A screened cable, 4.6 mm across, leaves the side of a motor housing and needs an entry that holds it, stops it turning and earths its screen. With the screen folded back over the jacket it is 5.0 mm, and thick samples reach 5.3 mm before they are gripped. The housing is an aluminium tube, 36 mm outside and 26 mm inside, with a bare 9 mm hole square through its wall. An M2.5 tapped hole meets that hole from the side, 3.5 mm in from the outermost point of the tube. There is room for 8 mm inward from that point and 12 mm outward. The cable moves with the strut and may get a tug by hand. It arrives as a finished lead, with this part already on it. 900 a year.

The grip should press on the screen all round and need no loose parts, so I swage the gland onto the cable. That calls for a soft brass, C260, turned first and nickel-plated for a lasting earth contact.

The bore is 5.7 mm, so even the thickest cable slides in with its screen folded back. The die then closes the outer barrel to 7 mm outside and 4.8 mm inside, which squeezes the 5.0 mm bundle by 0.2 mm over 8 mm of length.

The shank is 8.97 mm across and reaches 7 mm into the housing. A flat 3 mm wide is sunk into its side, 3.5 mm in, for a set screw in the tapped hole. Because the flat is sunk, its ends stop the gland from pulling out, and the screw presses the shank against the bare hole, which earths it. Under the flat 1.3 mm of wall remains, so I limit the screw to 0.15 N m.

The model, in build123d:

```python
"""Cable gland. Its barrel is swaged onto the cable's jacket and folded-back screen. A set screw on its sunk flat, at 0.15 N m, locks it against turning and pulling, and presses it on the housing's bare hole, which earths the screen."""

import math
from build123d import *

EDGE = 0.3
PILOT_PLAY = 0.03
STRUT_D = 36
GLAND_D = 7
GLAND_L = 9
CABLE_D = 4.6
GLAND_IN = 7
GLAND_SEAT_D = 9
GLAND_BORE = 5.7
SCREEN_T = 0.2
BARREL_D, SWAGE_Z, SWAGE_NIP = 7.6, 1, 0.2  # the gland's outer end before it is swaged, where the die begins, and how far it squeezes the jacket
GLAND_FLAT = 4.15
GLAND_FLAT_W = 3
GLAND_SCREW_X = -14.5


def chamfered(corners):
    """Corners (diameter, z) or (diameter, z, chamfer) of a turned outline, as points (diameter, z)."""
    points = []
    for k, (d, z, *size) in enumerate(corners):
        if not size:
            points.append((d, z))
            continue
        for other in (corners[k - 1], corners[(k + 1) % len(corners)]):
            share = size[0] / math.hypot((other[0] - d) / 2, other[1] - z)
            points.append((d + (other[0] - d) * share, z + (other[1] - z) * share))
    return points


def half_section(*corners):
    with BuildSketch(Plane.XZ) as section:
        with BuildLine():
            Polyline(*[(d / 2, z) for d, z in chamfered(corners)], close=True)
        make_face()
    return section.sketch


GLAND_OUT_D = GLAND_SEAT_D - PILOT_PLAY
GLAND_FLAT_Z = -STRUT_D / 2 - GLAND_SCREW_X
GLAND_SHANK = [(GLAND_BORE, -GLAND_IN), (GLAND_OUT_D, -GLAND_IN, EDGE), (GLAND_OUT_D, 0), (BARREL_D, 0)]
barrel = GLAND_D
bore = CABLE_D + 2 * SCREEN_T - SWAGE_NIP

with BuildPart() as gland:
    revolve(half_section((GLAND_BORE, -GLAND_IN, EDGE), *GLAND_SHANK[1:], (barrel, SWAGE_Z), (barrel, GLAND_L, EDGE), (bore, GLAND_L, EDGE), (bore, SWAGE_Z), (GLAND_BORE, 0)), Axis.Z)
    with Locations((0, GLAND_FLAT, GLAND_FLAT_Z)):
        Box(GLAND_D, GLAND_D, GLAND_FLAT_W, align=(Align.CENTER, Align.MIN, Align.CENTER), mode=Mode.SUBTRACT)

result = gland.part
```
